Main link of a passive pantograph arm that a user moves by hand. Keep it light, since its weight is felt.

- Datum: x = 0 at the shoulder pivot, positive toward the elbow at x = 500. All pivots are parallel.
- Clamped collars carry the pivots at x = 0 and x = 210. Each has a socket 36 mm long, 20.3 high and 20 wide along the pivot, and is placed by a 4 mm pin on its pivot axis.
- A clamped fork carries the elbow. Its socket, also 20.3 high and 20 wide, has its floor at x = 456; a 4 mm pin crosses at x = 428.
- Collars and fork are held by M5 screws on the upper and lower faces.
- A steel stop piece sits on the tail, flush with the first collar's end at x = -18. It has one central M5 screw and two side tongues, 6 mm wide and 6 long.
- Bending: 54 N m at x = 210.
- Indoors, one a year.

Sockets for a 20 mm square, screws on two faces and side tongues all point to 20 x 20 T-slot profile with 6 mm slots. Slot nuts take the M5 screws, the side slots take the tongues, and the core is ready for a thread. Nothing has to be milled.

**Strength and weight.** The section has about 730 mm³, so 54 N m gives 74 MPa, well under what 6063-T6 stands. The bar weighs about 0.23 kg.

**Length.** It runs from x = -18 to 455.5, or 473.5 mm. The 0.5 mm left before the fork's floor means that the pin sets the elbow's position, not the saw cut.

**Holes.** Three 4 mm cross holes are reamed at 18, 228 and 446 mm from the tail. They fix the distances between pivots, which the pantograph's scale depends on. They lie on the neutral axis, where they cost little strength.

**Tail.** The 4.2 mm core is tapped M5, 13 mm deep. The bar is anodised and dyed black.

CAD program (build123d, mm):

```python
"""Upper arm, along z from its tail: z = 0 is the brief's x = -18. The pivots run along x, and y points to the upper face."""

import math
from build123d import *

DRILL_POINT = math.tan(math.radians(31))
UPPER_ARM = 500
LONG_SIDE = 290
ARM_PROFILE = (20, 6.2, 1.8, 11, 6.1, 4.2, 1.5, 0)  # 20 x 20, slot 6
PROFILE = ARM_PROFILE[0]
PROFILE_WEB = 1.5
FLUTE_W, FLUTE_DEEP = 1.8, 0.15
LINK_PIN_D = 4
COLLAR_L = 36
FORK_L = 100
FORK_SOCKET_L = 56
FORK_END_GAP = 0.5  # between a sawn end and its socket's floor
FORK_SEAT, FORK_PIN = FORK_L - FORK_SOCKET_L + FORK_END_GAP, FORK_L - FORK_SOCKET_L / 2
HEEL_TAP = 13
BASE = (Align.CENTER, Align.CENTER, Align.MIN)


def facing(at, up):
    """A place whose z points along up."""
    return Plane(at, z_dir=up).location


def hole(place, d, depth, start=0, **more):
    """A drilled hole that begins start below place and runs along its -z."""
    plane = Plane(place * Pos(0, 0, -start))
    return dict(at=tuple(plane.origin), along=tuple(-plane.z_dir), d=d, depth=depth, **more)


def drill(holes):
    """Cuts holes, with the drill's point and any countersink or reamed size, in the piece being built."""
    for h in holes:
        r = h.get("ream", h["d"]) / 2
        with Locations(facing(h["at"], Vector(h["along"]))):
            Cylinder(r, h["depth"], align=BASE, mode=Mode.SUBTRACT)
            with Locations((0, 0, h["depth"])):
                Cone(r, 0, r * DRILL_POINT, align=BASE, mode=Mode.SUBTRACT)
            if "tap" in h:
                Cylinder(h["tap"] / 2, h["tap_depth"], align=BASE, mode=Mode.SUBTRACT)
            if "countersink" in h:
                Cone(h["countersink"] / 2, 0, h["countersink"] / 2, align=BASE, mode=Mode.SUBTRACT)


def profile_section(side, slot, lip, under, deep, core, corner, hollow, flutes=()):
    top, floor, web = side / 2, side / 2 - deep, PROFILE_WEB / math.sqrt(2)
    half = [(slot / 2 + 0.4, top), (slot / 2, top - 0.4), (slot / 2, top - lip), (under / 2, top - lip), (under / 2, under / 2 + web), (floor - web, floor)]
    with BuildSketch() as section:
        RectangleRounded(side, side, corner)
        Circle(core / 2, mode=Mode.SUBTRACT)
        if hollow:
            with GridLocations(top + under / 2, top + under / 2, 2, 2):
                Circle(hollow / 2, mode=Mode.SUBTRACT)
        with PolarLocations(0, 4):
            Polygon(*[(-x, y) for x, y in half], *half[::-1], align=None, mode=Mode.SUBTRACT)
            for x in [k * x for x in flutes for k in (-1, 1)]:
                Polygon((x - FLUTE_W / 2, top), (x, top - FLUTE_DEEP), (x + FLUTE_W / 2, top), align=None, mode=Mode.SUBTRACT)
    return section.sketch


def profile(sizes, flutes, length, holes=()):
    with BuildPart() as bar:
        extrude(profile_section(*sizes, flutes), amount=length)
        drill(holes)
    return bar.part


def link_bar(flutes, tail, length, *collars, more=()):
    """A link that runs from tail behind its first node to the fork at length, reamed for the pins of its collars and fork."""
    pins = [Pos(PROFILE / 2, 0, tail + at) * Rot(0, 90, 0) for at in (*collars, length - FORK_PIN)]
    return ARM_PROFILE, flutes, tail + length - FORK_SEAT, [*[hole(p, LINK_PIN_D - 0.2, PROFILE, ream=LINK_PIN_D) for p in pins], *more]


HEEL_THREAD = hole(Rot(180, 0, 0), ARM_PROFILE[5], HEEL_TAP + 1.5, tap=5, tap_depth=HEEL_TAP)
UPPER_ARM_BAR = link_bar((), COLLAR_L / 2, UPPER_ARM, 0, UPPER_ARM - LONG_SIDE, more=[HEEL_THREAD])

result = profile(*UPPER_ARM_BAR)
```
